We need the top rail that ties two corner posts of a bench instrument's welded frame, at the front and again at the rear. The posts are 18 mm square aluminium, with 532 mm between their facing sides. Take the middle of that gap as datum. The rail's top must be level with the post tops, because a 3 mm deck lies on both. The deck is held by M4 screws, 40 mm long, at 249 mm either side of the datum and 9 mm in from the posts' outer face; their ends must be free to come out below. A water bath stands inside, with its rubber buffers 19.5 mm from that outer face. Allow for a person leaning on the deck with 200 N at mid-span. Splashes of warm water are normal. Quantity: 240 a year.

The gap and the posts settle most of this rail. I saw 18 mm square 6061-T6 bar to 532 mm, so it butts between the posts, is flush with them outside and on top, and stays 1.5 mm clear of the bath's buffers.

Solid bar needs no inserts for the deck screws. Two M4 threads go right through at ±249 mm, so the 40 mm screws can come out below. They are tapped in a jig after welding, when the frame has finished moving.

With 200 N at mid-span, taken as simply supported, the moment is 200 × 532 / 4 = 26,600 N mm. The section modulus is 18³ / 6 = 972 mm³, which gives 27 MPa, and the rail sags about 1 mm. The highest stress is at mid-span, away from the metal softened by the welds. Powder coat goes on with the whole frame.

CAD program (FreeCAD, mm):

```python
"""Upper cross rail."""

import FreeCAD as App
import Part
from FreeCAD import Vector

Z = Vector(0, 0, 1)
SIDES = (1, -1)
BAR = 18
FRAME_X = 284
CROSS_RAIL_L = 2 * (FRAME_X - BAR)
DECK_END_X = 249


def holes(shape, points, out, d, depth):
    """Holes from points on a face; out is the way that the face looks."""
    return shape.cut([Part.makeCylinder(d / 2, depth, p, -out) for p in points])


DECK_END_HOLES = [Vector(s * DECK_END_X, 0, BAR / 2) for s in SIDES]

rail = Part.makeBox(CROSS_RAIL_L, BAR, BAR, Vector(-CROSS_RAIL_L / 2, -BAR / 2, -BAR / 2))
rail = holes(rail, DECK_END_HOLES, Z, 4, BAR)

result = rail
Part.show(result)
```
